Please design the support for one end of a cylindrical electronics housing on an underwater vehicle. The housing weighs at most 60 kg and rests on two supports; allow 2 g for the ship's heave, so 600 N each.

Datum: the floor, directly below the housing's flat end face, on its centre plane. The axis lies 150 mm up and the housing is 240 mm across. The end face has two M10 threads, 17 mm deep, 80 mm up and 32 mm to each side. The floor has two M10 threads, 42 mm out from the end face and 22 mm to each side.

Keep clear of two M8 cap screw heads, 13 mm across, centred 54 mm up and 55.5 mm to each side. Connectors start about 130 mm up. It sits in sea water for weeks. Quantity: 24 a year.

Two threads in an upright face and two in the floor call for a plain angle. I laser-cut it from 6 mm 5052-H32, which bends without cracking and stands sea water, and fold it once at 9 mm inner radius.

It is 92 mm wide. Its edges therefore stop 46 mm from the centre, 3 mm short of the housing's screw heads. The upright leg is 98 mm high, 18 mm past its holes and well below the connectors. The floor leg is 62 mm long, and its screw heads sit clear of the bend.

If the load lifts instead of resting on the floor, 600 N × 39 mm = 23 N·m bends the floor leg at its holes: 23,400 / (70 × 6² / 6) = 56 MPa, under a third of the sheet's yield. All four holes are 11 mm, which gives the M10 screws room to line up with both neighbours.

The part in CadQuery (millimetres):

```python
"""Pod foot. The origin is the brief's datum; Y points up, Z out from the housing's end face."""

import cadquery as cq


def grid(xs, ys):
    return [(x, y) for x in xs for y in ys]


CLEAR = {3: 3.4, 4: 4.5, 5: 5.5, 6: 6.6, 8: 9, 10: 11, 12: 13.5, 16: 17.5}  # ISO 273, medium
BEND = 1.5  # inner radius of a bend over the sheet's thickness
POST_T = 6
POD_RISE = 150
POD_FOOT_SCREWS = grid((-32, 32), (-70,))
POD_FLOOR_SCREWS = grid((-22, 22), (42,))


def bent_angle(leg, other, t, half_width):
    """A sheet bent once, its outer corner at the origin."""
    return (
        cq.Workplane("YZ")
        .polyline([(0, 0), (leg, 0), (leg, t), (t, t), (t, other), (0, other)])
        .close()
        .extrude(half_width, both=True)
        .edges(cq.selectors.NearestToPointSelector((0, 0, 0)))
        .fillet((BEND + 1) * t)
        .edges(cq.selectors.NearestToPointSelector((0, t, t)))
        .fillet(BEND * t)
    )


foot = bent_angle(POD_RISE - 52, 62, POST_T, 46)
foot = foot.cut(
    cq.Workplane("XY", origin=(0, POD_RISE, 0))
    .pushPoints(POD_FOOT_SCREWS)
    .circle(CLEAR[10] / 2)
    .extrude(POST_T)
)
foot = foot.cut(
    cq.Workplane("XZ")
    .pushPoints(POD_FLOOR_SCREWS)
    .circle(CLEAR[10] / 2)
    .extrude(-POST_T)
)

result = foot
```
